- Joins the feed nut of a grinding machine to the wheel slide above it.
- Datum: the feed screw's axis, and the rear face of the nut's flange.
- Nut: sleeve 55.96 mm in diameter, 68 mm long; flange 90 mm, with four 6.6 mm holes on a 74 mm circle. The sleeve's rear end runs against a stop and must stay free.
- Slide: flat face 132 mm above the axis, with four 11 mm holes, 35 mm to each side and 14 and 46 mm behind the datum.
- Gas spring: its rod, with a 10 mm long M8 end, pulls rearward with 600 N, 72 mm to the right of the axis and 65 mm above it.
- Worst load: the slide jams while a 63 mm piston at 15 bar drives the screw, 1.5 x 3117 = 4.7 kN along the axis.
- Room: a well 100 mm to each side of the axis and 130 mm deep below it.
- Oily. 120 a year.

The feed force acts 132 mm below the slide, so the bracket must resist tipping without giving way. A plain block does this, and at 120 a year it is milled from cast iron stock without a pattern.

It is 60 mm long, which leaves 8 mm of the nut free to reach its stop. At 4.7 kN the bending stress at the top is 4700 x 132 / (120 x 60² / 6) = 8.6 MPa, counted beside the screw holes. Four M10 threads, 21 mm deep, hold it to the slide; the two loaded most take 4700 x 132 / (2 x 46) = 6.7 kN each.

The block reaches 90 mm to the right, so that the gas spring's M8 thread has 18 mm to the edge. On the left 50 mm is enough to back the nut's flange, and below the axis 48 mm.

The 56 mm bore centres the nut, and four M6 threads in the front face hold its flange.

The part in OpenSCAD (millimetres):

```openscad
// Nut bracket. z runs rearward along the feed screw's axis, x to the left and y up.
// The rear face of the nut's flange is at z = 880.

$fn = 96;
eps = 0.01;

// [thread diameter, value]
PITCH = [[6, 1], [8, 1.25], [10, 1.5]];
CORE = [[6, 5], [8, 6.8], [10, 8.5]];
MODULE = 1.5;
WAY_Z = 810;
FEED_X = 290;
FEED_Z = 610;
WAY_GAP = 2;
FEED_TEETH = 30;
SCREW_TEETH = 90;
SCREW_AXIS = [FEED_X, FEED_Z + MODULE * (FEED_TEETH + SCREW_TEETH) / 2];
GAS_AXIS = [FEED_X + 72, 765];
NUT_Y = [868, 948];
NUT_D = 56;
NUT_FLANGE = [90, 12];
NUT_SCREWS = [for (k = [0:3]) 74 / 2 * [cos(45 + 90 * k), sin(45 + 90 * k)]];
NUT_BRACKET = [[-90, 50], 60];
BRACKET_Y = [NUT_Y[0] + NUT_FLANGE[1], NUT_Y[0] + NUT_FLANGE[1] + NUT_BRACKET[1]];
BRACKET_SCREWS = [for (u = [-35, 35], v = [BRACKET_Y[0] + 14, BRACKET_Y[1] - 14]) [u, v]];
SLIDE_RELIEF = [240, 20];

top = WAY_Z + WAY_GAP + SLIDE_RELIEF[1] - SCREW_AXIS[1];
bottom = -NUT_FLANGE[0] / 2 - 3;

// A tapped hole with its drilled core, down from z = 0.
module tapped(d, depth) {
    core = lookup(d, CORE);
    deep = depth + 3 * lookup(d, PITCH);
    rotate_extrude()
        polygon([
            [0, eps], [d / 2, eps], [d / 2, -depth], [core / 2, -depth],
            [core / 2, -deep], [0, -deep - 0.3 * core]
        ]);
}

difference() {
    translate([NUT_BRACKET[0][0], bottom, BRACKET_Y[0]])
        cube([NUT_BRACKET[0][1] - NUT_BRACKET[0][0], top - bottom, NUT_BRACKET[1]]);

    translate([0, 0, BRACKET_Y[0] - eps])
        cylinder(d = NUT_D, h = NUT_BRACKET[1] + 2 * eps);

    for (p = NUT_SCREWS)
        translate([p[0], p[1], BRACKET_Y[0]])
            rotate([180, 0, 0])
                tapped(6, 15);

    for (p = BRACKET_SCREWS)
        translate([p[0], top, p[1]])
            rotate([-90, 0, 0])
                tapped(10, 21);

    translate([FEED_X - GAS_AXIS[0], GAS_AXIS[1] - SCREW_AXIS[1], BRACKET_Y[1]])
        tapped(8, 12);
}
```
